- Joins the rotor of a small motor to its bearings and its propeller.
- Datum: the arm's top face, z = 0.
- Two 5 mm bore bearings lie at z = 3 to 8 and 19.5 to 24.5. Their inner rings are 6.9 mm across, and the shields begin at 7.3 mm.
- The aluminium rotor cap has a 5.5 mm H7 bore from z = 26.4 to 32 and must not slip while the propeller's nut is tightened.
- The propeller stands on the cap: 5 mm bore, 10 mm high. Above it goes an M5 flange nut, 7.1 mm high.
- The propeller pulls up with 33 N, which the lower bearing's inner ring must take.
- The rotor must lift out by hand once released from below, through a 9 mm hole in the arm.
- Dry weather, with dew at times; 14,000 rpm.
- 8,000 a year.

A rotor that lifts out needs a sliding journal, and sliding journals wear. The shaft is turned from 420 stainless, hardened along the journal and ground there to 4.99 mm, +0/-0.005. The bore of an ordinary 5 mm bearing may lie anywhere from 4.992 to 5.000 mm, so a journal of 4.995 mm could be 0.003 mm tight, and such a rotor doesn't lift out by hand. This one is 0.002 to 0.015 mm loose.

The pull leaves through the lower end, which is tapped M3 for a screw with a washer and shim under the lower bearing. At 33 N that screw sees under 7 MPa. It is also the only thing to undo.

A 6.8 mm collar rests on the upper inner ring and stays off its shield. Above it, a 9.6 mm flange gives the nut something to clamp cap and propeller against, so the propeller stands square.

The cap's seat is ground to 5.53 mm, +0.005/0, which makes it 0.018 to 0.035 mm tight in the bore. The propeller centres on a plain 4.98 mm length. The M5 thread starts only at z = 40, and the shaft ends at z = 50, so the nut's locking end is fully on the thread.

CAD program (CadQuery, mm):

```python
"""Motor shaft. Journal, collar for the upper bearing, flange and seat for the cap, seat for the propeller and M5; tapped M3 below."""

import cadquery as cq

TUBE_TOP = 24.5
CAP_UNDER = 26.4
SEAT_Z = 32
SHAFT_Z = 2.2
COLLAR_D = 6.8
SHAFT_TOP = 50
SHAFT_TAP = 7
FLANGE_D, FLANGE_Z = 9.6, 24.9  # the propeller nut clamps the cap square on this flange
JOURNAL_D, PROP_SEAT_D = 4.99, 4.98  # the journal, +0/-0.005, slides through even the tightest of its bearings, so that the rotor lifts off
CAP_SEAT_D, CAP_SEAT_LEAD = 5.53, 0.3  # pressed into the cap, which holds it while the lock nut is run on

journal, cap, prop = JOURNAL_D / 2, CAP_SEAT_D / 2, PROP_SEAT_D / 2
section = [(1.5, SHAFT_Z), (journal - 0.3, SHAFT_Z), (journal, SHAFT_Z + 0.3), (journal, TUBE_TOP), (COLLAR_D / 2, TUBE_TOP), (COLLAR_D / 2, FLANGE_Z),
           (FLANGE_D / 2, FLANGE_Z), (FLANGE_D / 2, CAP_UNDER), (cap, CAP_UNDER), (cap, SEAT_Z - CAP_SEAT_LEAD), (prop, SEAT_Z), (prop, SHAFT_TOP - 0.5), (prop - 0.5, SHAFT_TOP), (0, SHAFT_TOP),
           (0, SHAFT_Z + SHAFT_TAP + 2.45), (1.25, SHAFT_Z + SHAFT_TAP + 2), (1.25, SHAFT_Z + SHAFT_TAP), (1.5, SHAFT_Z + SHAFT_TAP)]

result = cq.Workplane("XZ").polyline(section).close().revolve(360, (0, 0), (0, 1))
```
